A regulator's air valve needs a soft sealing layer between its brass head and a machined aluminium seat. The head is a flat disc of 16 mm with a 5.9 mm stem rising from its middle; the seat is a raised ring, 12 mm inside and 14.5 mm outside, concentric with the stem, and in the shut position it stands 1.3 mm above the head. A spring closes the valve with 29 N, the air is at up to 20 bar and may carry traces of water and compressor oil at 0 to 50 °C, and the yearly need is 20,000.

The layer must yield to small marks on the seat and survive oil, which points to nitrile rubber. A flat washer is enough, because the seat ring itself is raised. It is cut from sheet with a steel-rule die, so thickness comes from the sheet and no mould is needed.

The outside matches the 16 mm head and covers the seat ring with 0.75 mm to spare all round. The 6 mm hole slips over the stem and centres the washer. At 1.5 mm thick it is crushed by 0.2 mm when shut. The seat ring has about 51 mm², so the spring alone presses on it with 0.57 MPa. Both faces stay plain, which leaves the whole underside for bonding to the head.

The model, in build123d:

```python
"""Poppet face."""

from math import radians, tan
from build123d import *

DEEP_DRAFT = 0.55
GUIDE_D = 6
POPPET_D = 16
FACE_T = 1.5


def lean(length, angle=DEEP_DRAFT):
    return abs(length) * tan(radians(angle))


def turned(*outline, mode=Mode.ADD):
    """Revolves an outline of (r, z) about z."""
    with BuildSketch(Plane.XZ) as section:
        Polygon(*outline, align=None)
    add(Solid.revolve(section.sketch.face(), 360, Axis.Z), mode=mode)


def peg(d, start, end, taper=0, mode=Mode.ADD):
    """A round boss or hole along z, d across at its start and narrowing toward its end."""
    turned((0, start), (d / 2, start), (d / 2 - lean(end - start, taper), end), (0, end), mode=mode)


d = POPPET_D
bore = GUIDE_D
length = FACE_T

with BuildPart() as piece:
    peg(d, 0, length)
    Hole(bore / 2)

result = piece.part
```
